- Lies between a small video converter and the flat underside of a metal camera tray. Straps pull the two together.
- The converter's upper face is 72 x 56 mm; its middle is the datum, with x along the longer side.
- Two M3 button heads stand 1.65 mm down from the tray, 5.7 mm across, at (−35, 6) and (−5, 6). They must not press on the plastic case.
- The converter weighs 60 g and must not creep or rattle while the aircraft shakes and the tray tilts to vertical.
- Ten a year.

A soft sheet can grip both faces, take up vibration and keep the case off the screws, so the pad is cut from 3 mm foam. That is nearly twice the height of the screw heads and leaves 1.35 mm for the straps to squeeze before the heads could touch.

It is 68 x 52 mm with 3 mm corners, 2 mm inside the converter's edge all round, so no foam shows or catches the straps. Where the heads stand, 9 mm holes leave about 1.6 mm round each one, enough for hand placing. The hole at x = −35 lies on the pad's end and so becomes an open notch.

At 2 g the converter pulls with only 1.2 N, which friction under the straps holds easily.

CAD program (CadQuery, mm):

```python
"""Converter pad."""

import cadquery as cq

PAD = 3
SHOE_BOLT = (15, 16)
CAMERA_X = -2
CAMERA_Y = 22
CONVERTER = (72, 56, 24)
CONVERTER_X = 18


def corners(x, y=None):
    return [(x, y or x), (-x, y or x), (-x, -(y or x)), (x, -(y or x))]


def holes(diameter, places):
    """Round cutters for the holes in the pad."""
    return cq.Workplane("XY").pushPoints(places).circle(diameter / 2).extrude(PAD)


SHOE_SCREWS = [(CAMERA_X + x, CAMERA_Y + y) for x, y in corners(*SHOE_BOLT)]

pad = (
    cq.Workplane("XY")
    .box(CONVERTER[0] - 4, CONVERTER[1] - 4, PAD, centered=(True, True, False))
    .edges("|Z")
    .fillet(3)
    .cut(holes(9, [(x - CONVERTER_X, y) for x, y in SHOE_SCREWS[2:]]))  # for the two button heads under the tray
)

result = pad
```
